In a robot's wrist drive, a toothed belt turns the 8 mm input shaft of a strain wave reducer. This part closes the back of the reducer and carries that shaft. Datum: the reducer's rear face.

- Reducer: 70 mm flange, 48 mm register 2 mm deep, six M3 screws on a 63 circle.
- Two flanged ball bearings, sealed on both sides, 8 × 16 × 5 mm, flange 18 × 1.1 mm. The inner one stands 1 mm into the reducer; the outer one ends 20 mm behind the datum.
- The belt's middle runs 18 mm behind the datum, with up to 80 N of tooth load. Seen from the reducer, the belt leaves the pulley at 173°, counted counter-clockwise from one of the six screws.
- The pulley is a cup, 37.4 mm outside, with a 28 mm bore, and its rim comes to within 13 mm of the datum.
- The reducer is greased in place, with the belt fitted. No grease may reach the belt.
- Made 1,500 times a year.

The shaft has to run true to the reducer, so the 48 mm spigot and the 16 mm bearing bore are turned in one chucking. The part is aluminium 6061: the loads are small, and it rides far out on the arm.

An 8.5 mm flange takes the six screws. From it a 24 mm boss reaches into the pulley's cup with 2 mm of clearance all round. This puts the outer bearing's middle 17.5 mm behind the datum, almost under the belt, so the belt barely tips the shaft. The bearings' middles are 16 mm apart. The bore is 0.3 mm shorter than the space between the bearing flanges, so the outer bearing stands clear of its shoulder, and clamping the inner rings on their 11 mm spacer puts no load through the balls. Both outer rings are lightly pressed in; neither slides.

An M6 grease port and an M4 vent sit between the belt's two runs, outside the pulley. Shallow pockets in the front face lead from them through the spigot's edge into the reducer.

The bearings' seals hold the grease back along the shaft. The joint between flange and reducer is only 2.5 mm wide outside the grease pocket and opens beside the belt, so bare metal would let grease creep out there. The flange's front face therefore takes a thin film of liquid gasket, laid round every screw hole and kept out of the pockets, just before it is screwed on. The film cures before the reducer is greased.

CAD program (build123d, mm):

```python
"""Bend carrier. z runs toward the reducer; the datum, the reducer's rear face, lies at z = -10."""

import math
from collections import namedtuple
from build123d import *

LEAD_IN = 0.5
PRESS = 0.01  # interference of a bearing's ring
PITCH = {3: 0.5, 4: 0.7, 5: 0.8, 6: 1, 8: 1.25, 10: 1.5, 12: 1.75}  # ISO 261
CLEAR = {3: 3.4, 4: 4.5, 5: 5.5, 6: 6.6, 8: 9, 10: 11, 12: 13.5, 16: 18}  # ISO 273
WAVE_FLANGE = 70
WAVE_THICK = 10
WAVE_CIRCLE = 63
WAVE_PILOT = 48
WAVE_SCREWS = range(0, 360, 60)
F688, F688_FLANGE = (8, 16, 5), 1.1
END_FLOAT = 0.3  # one bearing locates a shaft; the other stands so far clear of its shoulder, so that no clamping force passes the balls
INPUT_SPACER = 11
BOSS_D = 24
INPUT_STACK = 2 * F688[2] + INPUT_SPACER
B_BEARINGS = (-9, -9 - INPUT_STACK)
B_LAND = (B_BEARINGS[0] - F688_FLANGE, B_BEARINGS[1] + F688_FLANGE + END_FLOAT)
B_CARRIER = [(16 - PRESS, B_LAND[1]), (BOSS_D, B_LAND[1]), (BOSS_D, -18.5), (WAVE_FLANGE, -18.5), (WAVE_FLANGE, -WAVE_THICK), (WAVE_PILOT - 0.02, -WAVE_THICK),
             (WAVE_PILOT - 0.02, -8.4), (24, -8.4), (24, B_LAND[0]), (16 - PRESS, B_LAND[0])]
B_NIPPLE, B_VENT = (28, 160), (24, 198)  # radius and angle, between the belt's runs and clear of the pulley
FAR = (0, 1, 0)
UP = (0, 0, 1)
FORE = (1, 0, 0)


def on(point, way, turn=0):
    """The frame at a point whose z looks along way."""
    across = Vector(way).cross(Vector(FAR if way[0] else FORE)).cross(Vector(way))
    return Location(Plane(point, across, way)) * Rot(0, 0, turn)


def at(frame, x=0, y=0, z=0):
    return tuple(round(v, 4) for v in (frame * Pos(x, y, z)).position)


def polar(radius, angle):
    return radius * math.cos(math.radians(angle)), radius * math.sin(math.radians(angle))


def circle(frame, d, angles, z=0):
    """Points on a bolt circle; a whole number of angles stands for so many, evenly spaced astride the x axis."""
    if isinstance(angles, int):
        angles = [(k + 0.5) * 360 / angles for k in range(angles)]
    return [at(frame, *polar(d / 2, a), z) for a in angles]


HOME = Location()


def outline(corners):
    """A polygon of (u, v, corner radius)."""
    with BuildSketch(mode=Mode.PRIVATE) as sketch:
        Polygon(*[c[:2] for c in corners], align=None)
        for u, v, radius in corners:
            if radius:
                fillet(sketch.vertices().sort_by_distance((u, v, 0))[0], radius)
    return sketch.face()


def oblong(u0, u1, v0, v1, radius=0):
    return outline([(u0, v0, radius), (u1, v0, radius), (u1, v1, radius), (u0, v1, radius)])


def egg(large, small, apart):
    """Two circles on the u axis, and their common tangents."""
    angle = math.degrees(math.acos((large - small) / 2 / apart))
    (u0, v0), (u1, v1) = polar(large / 2, angle), polar(small / 2, angle)
    with BuildSketch(mode=Mode.PRIVATE) as sketch:
        with BuildLine():
            ThreePointArc((u0, v0), (-large / 2, 0), (u0, -v0))
            Line((u0, -v0), (apart + u1, -v1))
            ThreePointArc((apart + u1, -v1), (apart + small / 2, 0), (apart + u1, v1))
            Line((apart + u1, v1), (u0, v0))
        make_face()
    return sketch.face()


def turned(profile):
    """A closed profile of (diameter, z), revolved about z."""
    with BuildPart(mode=Mode.PRIVATE) as ring:
        with BuildSketch(Plane.XZ):
            Polygon(*[(d / 2, z) for d, z in profile], align=None)
        revolve(axis=Axis.Z)
    return ring.part


def spun(profile, frame=HOME, mode=Mode.ADD):
    add(frame * turned(profile), mode=mode)


def broken(profile, size=LEAD_IN):
    """A turned profile with a chamfer on each square outside corner."""
    points, out = [Vector(d / 2, z) for d, z in profile], []
    hand = sum(a.cross(b).Z for a, b in zip(points, points[1:] + points[:1]))
    for before, corner, after in zip(points[-1:] + points, points, points[1:] + points[:1]):
        a, b = corner - before, after - corner
        if corner.X > 0 and abs(a.dot(b)) < 1e-6 and a.cross(b).Z * hand > 0:
            c = size if min(a.length, b.length) >= 3 * size else 0.2
            out += [corner - a.normalized() * c, corner + b.normalized() * c]
        else:
            out.append(corner)
    return [(round(2 * p.X, 3), round(p.Y, 3)) for p in out]


Cut = namedtuple("Cut", "kind name way spots size depth rough above", defaults=(0, 0))


def sunk(name, way, spots, d, above, rough=0):
    """A round floor: a spot face, counterbore or room. rough: the hole that is there already."""
    return Cut("sink", name, way, spots, d, 0, rough, above)


def drilled(name, way, spots, d, depth, above=0):
    return Cut("drill", name, way, spots, d, depth, 0, above)


def tapped(name, way, spots, d, depth, above=0):
    return Cut("tap", name, way, spots, d, depth, 0, above)


def pilot_hole(cut):
    """Diameter and depth of the hole that is drilled ahead of a tap or reamer."""
    if cut.kind == "ream":
        return cut.size - 0.2, cut.depth + 1
    return round(cut.size - PITCH[cut.size] + 0.01, 1), cut.depth + 2 * PITCH[cut.size]


def cut_profile(cut):
    """What a round feature takes away, as (diameter, height over its spot)."""
    d, low, high = cut.size, -cut.depth, cut.above
    if cut.kind == "seat":
        return [(0, low), (d, low), (d, -LEAD_IN), (d + 2 * LEAD_IN, 0), (0, 0)]
    if cut.kind == "spigot":
        return [(d, 0), (cut.rough, 0), (cut.rough, high), (d - 2 * LEAD_IN, high), (d, high - LEAD_IN)]
    if cut.kind == "dot":
        return [(0, low - 0.3 * d), (d, low), (d, high), (0, high)]
    if cut.kind == "countersink":
        return [(0, low), (d, low), (d, (d - cut.rough) / 2), (cut.rough, 0), (0, 0)]
    if cut.kind in ("tap", "ream"):
        pilot, depth = pilot_hole(cut)
        return [(0, -depth - 0.18 * pilot), (pilot, -depth), (pilot, low), (d, low), (d, high), (0, high)]
    return [(0, low), (d, low), (d, high), (0, high)]


def machine(cuts):
    """Takes the listed faces, seats and holes out of the piece that is being built: faces first, then holes."""
    faces, holes = [], []
    for cut in cuts:
        if cut.kind == "slot":
            tool = extrude(Pos(-cut.size[1] / 2, 0) * egg(cut.size[0], *cut.size), cut.depth, dir=-Vector(cut.way), mode=Mode.PRIVATE)
            faces.extend(on(spot, UP, math.degrees(math.atan2(spot[1], spot[0])) + 90) * tool for spot in cut.spots)
            continue
        if cut.kind in ("face", "pocket"):
            u, v = cut.size[0] / 2, cut.size[1] / 2
            tool = extrude(oblong(-u, u, -v, v, 7 * (cut.kind == "pocket")), cut.above, mode=Mode.PRIVATE)
        else:
            tool = turned(cut_profile(cut))
        (holes if cut.kind in ("drill", "tap", "ream") else faces).extend(on(spot, cut.way) * tool for spot in cut.spots)
    for tools in (faces, holes):
        if tools:
            add(tools, mode=Mode.SUBTRACT)


def round_z(d, angles, z):
    return circle(HOME, d, angles, z)


# The flange's front face takes liquid gasket outside the pockets, which isn't drawn
B_CARRIER_CUTS = [drilled("reducer screws", UP, round_z(WAVE_CIRCLE, WAVE_SCREWS, -WAVE_THICK), CLEAR[3], 9),
                  sunk("grease way", UP, [(*polar(B_NIPPLE[0] - 3, B_NIPPLE[1]), -WAVE_THICK - 1.5)], 14, 3.5),
                  tapped("grease port", UP, [(*polar(*B_NIPPLE), -WAVE_THICK - 1.5)], 6, 9),
                  sunk("way to the vent", UP, [(*polar(*B_VENT), -WAVE_THICK - 1.5)], 8, 3.5),
                  tapped("vent", UP, [(*polar(*B_VENT), -WAVE_THICK - 1.5)], 4, 9)]
profile = B_CARRIER
cuts = B_CARRIER_CUTS
chamfer = LEAD_IN

with BuildPart() as piece:
    spun(broken(profile, chamfer))
    machine(cuts)

result = piece.part
```
